Spray crews open and close this cap for every 10 litre fill, in wet gloves. It closes the neck of a drone's pesticide tank.

Heights are from the neck's foot. The neck ends at 28 mm and has one and a half turns of 5 mm pitch thread, 107.6 mm over its crests and 103.6 mm at its root. A strainer hangs in the neck's mouth by a rim 93 mm across, which lies on the neck's end and reaches up to 29 mm. A tether fitting beside the neck reaches up to 10.5 mm. The seal is a foam ring 2.5 mm thick, 94 mm inside and 104.8 mm outside, to be squeezed to 1.7 mm; it must stay in the cap. A rubber breather snaps into a 6 mm hole through 7.3 mm of material at the centre. The tether's ring, with a 12.4 mm hole, turns round that same centre on top.

The tank is vented, so there is no pressure. 3,000 a year.

Polypropylene resists pesticide and slides well on the neck's thread. The cap is moulded with a plain bore, and the thread is turned afterwards. At 3,000 a year that is simpler than a mould with an unscrewing core.

The rim starts at 11 mm, 0.5 mm above the tether fitting. With the cap closed, the ceiling is at 29.7 mm, 1.7 mm over the neck's end, which gives the seal its right squeeze. A stop ring under the ceiling, 0.7 mm high, 87 mm inside and 92 mm outside, lands on the strainer's rim and holds the cap at that height. Without a stop, a tenth of a turn more lowers the cap by 0.5 mm, which squeezes the seal to 1.2 mm and rubs the cap's rim on the tether fitting. The strainer must therefore be in place whenever the cap is closed. The bore is 104 mm, so the 104.8 mm seal presses in and stays. A relief groove under the seal gives the threading tool a place to run out.

The outside is 116 mm across, with twelve hollows 1.5 mm deep for gloved fingers. About 2 mm of wall remains between them and the relief.

A boss, 12 mm across and 4 mm high, brings the centre to the 7.3 mm that the breather grips, and the tether's ring turns round it. Shallow panels in the top thin it from 3.3 to 2.3 mm.

CAD program (build123d, mm):

```python
"""Filler cap. z = 0 at the foot of the neck."""

import math
from build123d import *

DRAFT = 0.6
FOAM_SHEET = 2.5
NECK_D = 108
NECK_PITCH = 5
NECK_THREAD = 15
RIDGE, RIDGE_LAND, GROOVE_LAND, RIDGE_PLAY = 0.4, 0.14, 0.2, 0.2  # closure threads: height, crest and root as shares of the pitch, and their play
CAP_D, CAP_FROM, CAP_CEILING, CAP_TOP = 116, 11, 29.7, 33
STOP_BORE, STOP_D, STOP_END = 87, 92, 29  # the ring that lands on the strainer's rim
Z = Vector(0, 0, 1)
CUT = Mode.SUBTRACT


def outline(points, radius=0):
    """A face through corners (x, y) or (x, y, radius)."""
    corners, ends = [Vector(p[0], p[1]) for p in points], []
    for k, (c, p) in enumerate(zip(corners, points)):
        r = p[2] if len(p) > 2 else radius
        a, b = (corners[k - 1] - c).normalized(), (corners[(k + 1) % len(corners)] - c).normalized()
        half = math.radians(a.get_angle(b)) / 2
        ends.append((c + a * (r / math.tan(half)), c + (a + b).normalized() * (r / math.sin(half) - r), c + b * (r / math.tan(half))) if r else (c,))
    edges = []
    for last, this in zip(ends[-1:] + ends, ends):
        if (last[-1] - this[0]).length > 1e-6:
            edges.append(Edge.make_line(last[-1], this[0]))
        if len(this) > 1:
            edges.append(Edge.make_three_point_arc(*this))
    face = Face(Wire(edges))
    return face if face.normal_at().Z > 0 else -face


def rod(at, along, d, length, draft=0):
    plane = Plane(Vector(at), z_dir=Vector(along))
    if draft:
        return Solid.make_cone(d / 2, d / 2 - length * math.tan(math.radians(draft)), length, plane)
    return Solid.make_cylinder(d / 2, length, plane)


def spun(points, at=(0, 0, 0), along=Z):
    """A body of revolution through corners (radius, height)."""
    return Plane(Vector(at), z_dir=Vector(along)) * Solid.revolve(Plane.XZ * outline(points), 360, Axis.Z)


def boss(places, along, d, length, draft=0, mode=Mode.ADD):
    add([rod(at, along, d, length, draft) for at in places], mode=mode)


def bore(places, along, d, depth, draft=0):
    boss(places, along, d, depth, draft, CUT)


def turned(points, at=(0, 0, 0), along=Z, mode=Mode.ADD):
    add(spun(points, at, along), mode=mode)


def level(z):
    return Plane.XY.offset(z)


def cut_thread(root, tip, depth, pitch, start, relief):
    """A flat-bottomed 60 degree groove in a bore, which passes +x at the height start and runs up into a relief."""
    flank, end = tip / 2 + depth * math.tan(math.radians(30)), sum(relief) / 2
    groove = Plane.XZ * outline(((root - depth, -flank), (root, -tip / 2), (root, tip / 2), (root - depth, flank)))
    one_turn = Solid.sweep(groove, Wire([Edge.make_helix(pitch, pitch, root - depth)]), is_frenet=True)
    for k in range(math.ceil((end - start) / pitch), 0, -1):
        add(Pos(0, 0, end - k * pitch) * Rot(0, 0, (end - start) / pitch * 360) * one_turn, mode=CUT)
    bore([Z * relief[0]], Z, 2 * root + 0.2, relief[1] - relief[0])


def neck_root(d, pitch):
    return d / 2 - RIDGE_PLAY - RIDGE * pitch


def cap_thread(d, pitch, start, seal):
    """The groove whose lower flank bears under a neck's thread, with its relief before the seal: root radius, tip, depth, pitch, start and relief."""
    backlash = (GROOVE_LAND - RIDGE_LAND) * pitch / 2 + 2 * RIDGE_PLAY * math.tan(math.radians(30))
    return d / 2 + RIDGE_PLAY, GROOVE_LAND * pitch, (RIDGE + 0.1) * pitch, pitch, start + backlash - 0.04 - 2 * pitch, (seal - pitch, seal)


def cap_bore(d, pitch, mouth, ceiling):
    """The plain bore of a cap, with its lead-in."""
    r = neck_root(d, pitch) + RIDGE_PLAY
    return (0, mouth), (d / 2 + 0.4, mouth), (r + 0.2, mouth + 1.6), (r, ceiling)


FILLER_CAP_THREAD = cap_thread(NECK_D, NECK_PITCH, NECK_THREAD, CAP_CEILING - FOAM_SHEET)
machined = True

grips = 12
with BuildPart() as cap:
    with BuildSketch(level(CAP_FROM)):
        Circle(CAP_D / 2)
        with PolarLocations(CAP_D / 2 + 38.5, grips, 180 / grips):
            Circle(40, mode=CUT)
    extrude(amount=CAP_TOP - CAP_FROM)
    draft([f for f in cap.faces() if abs(f.normal_at().Z) < 0.01], level(CAP_FROM), DRAFT)
    turned(((CAP_D / 2 - 4.5, CAP_TOP), (CAP_D / 2 + 1, CAP_TOP - 3), (CAP_D / 2 + 1, CAP_TOP)), mode=CUT)
    with BuildSketch(level(CAP_TOP)) as panels:
        Circle(47)
        Circle(21, mode=CUT)
        with PolarLocations(30, 3, 270):
            Rectangle(60, 15, mode=CUT)
        fillet(panels.vertices(), 3)
    extrude(amount=-1, mode=CUT)
    boss([(0, 0, CAP_TOP)], Z, 12, 4, 2)
    turned((*cap_bore(NECK_D, NECK_PITCH, CAP_FROM, CAP_CEILING), (3, CAP_CEILING), (3, CAP_TOP + 4), (0, CAP_TOP + 4)), mode=CUT)
    turned(((STOP_BORE / 2, STOP_END), (STOP_D / 2, STOP_END), (STOP_D / 2, CAP_CEILING + 0.5), (STOP_BORE / 2, CAP_CEILING + 0.5)))  # sets the seal's squeeze
    if machined:
        cut_thread(*FILLER_CAP_THREAD)  # turned, for want of an unscrewing core

result = cap.part
```
